- Job: close the outer end of a hand-turned vacuum valve and back up the spring that keeps its tapered plug seated.
- Datum: the end face of the valve's PP barrel, a ring from 18.4 to 20.4 mm in diameter.
- The barrel has a male thread, M22 x 1.5, which runs back 8.5 mm from the datum to a 23 mm shoulder.
- The wave spring, 16 mm outside and 11 mm inside, must end at the datum. There it pushes outward with 20 N for years.
- The plug's 10 mm stem turns both ways through the centre. The taper guides it. The collar must not turn along.
- The lever's back sweeps past 3.5 mm outside the datum, and comes closer as the plug settles into its seat.
- It is fitted by hand, outside the vacuum, at 5 to 40 °C, and wiped with mild detergent.
- Yearly need: 3,000.

The spring gives its 20 N only at the right height, so the collar needs a definite stop. It is a threaded cup whose end wall is screwed tight against the barrel's end face. The skirt reaches back 7.5 mm and stays 1 mm short of the shoulder, so the end wall always seats first. Tightness also keeps the collar still: at a friction of 0.2 the spring drags on it with only 20 x 0.2 x 6.75 = 27 N·mm.

I injection mould it in PP, like the barrel, so both grow alike with temperature. The threaded core unscrews.

The end wall is 2 mm thick. Across a diameter the spring bends it with about 27 N·mm; over 7.8 mm³ that is 3.5 MPa, modest for PP under lasting load. It also leaves 1.5 mm to the lever. The 10.3 mm hole clears the stem by 0.15 mm all round and still backs the spring's full width.

Outside, at 26 mm, twelve shallow flutes give the fingers a grip. About 1.1 mm of wall remains beneath them.

CAD program (build123d, mm):

```python
"""Valve collar. x runs outward along the valve's axis; the datum, the barrel's end face, is at x = THREAD_END."""

from build123d import *

DRAFT = 1
THREAD_D = 22
THREAD_END = 47.5
SHAFT_D = 10
COLLAR_D, COLLAR_FROM, COLLAR_END, FLUTES, FLUTE_D, FLUTE_DEPTH = 26, 40, 49.5, 12, 4.5, 0.9


def turned(*profile):
    """A solid of revolution about x, from (x, diameter) corners."""
    with BuildPart() as solid:
        with BuildSketch():
            Polygon(*[(x, d / 2) for x, d in profile], align=None)
        revolve(axis=Axis.X)
    return solid.part


with BuildPart() as collar:
    add(turned((COLLAR_FROM, THREAD_D), (COLLAR_FROM, COLLAR_D), (COLLAR_END - 1, COLLAR_D - 0.4), (COLLAR_END, COLLAR_D - 2.4),
               (COLLAR_END, SHAFT_D + 0.3), (THREAD_END, SHAFT_D + 0.3), (THREAD_END, THREAD_D)))
    with BuildSketch(Plane.YZ.offset(COLLAR_END)), PolarLocations((COLLAR_D + FLUTE_D) / 2 - FLUTE_DEPTH, FLUTES):
        Circle(FLUTE_D / 2)
    extrude(amount=COLLAR_FROM + 2 - COLLAR_END, taper=DRAFT, mode=Mode.SUBTRACT)

result = collar.part
```
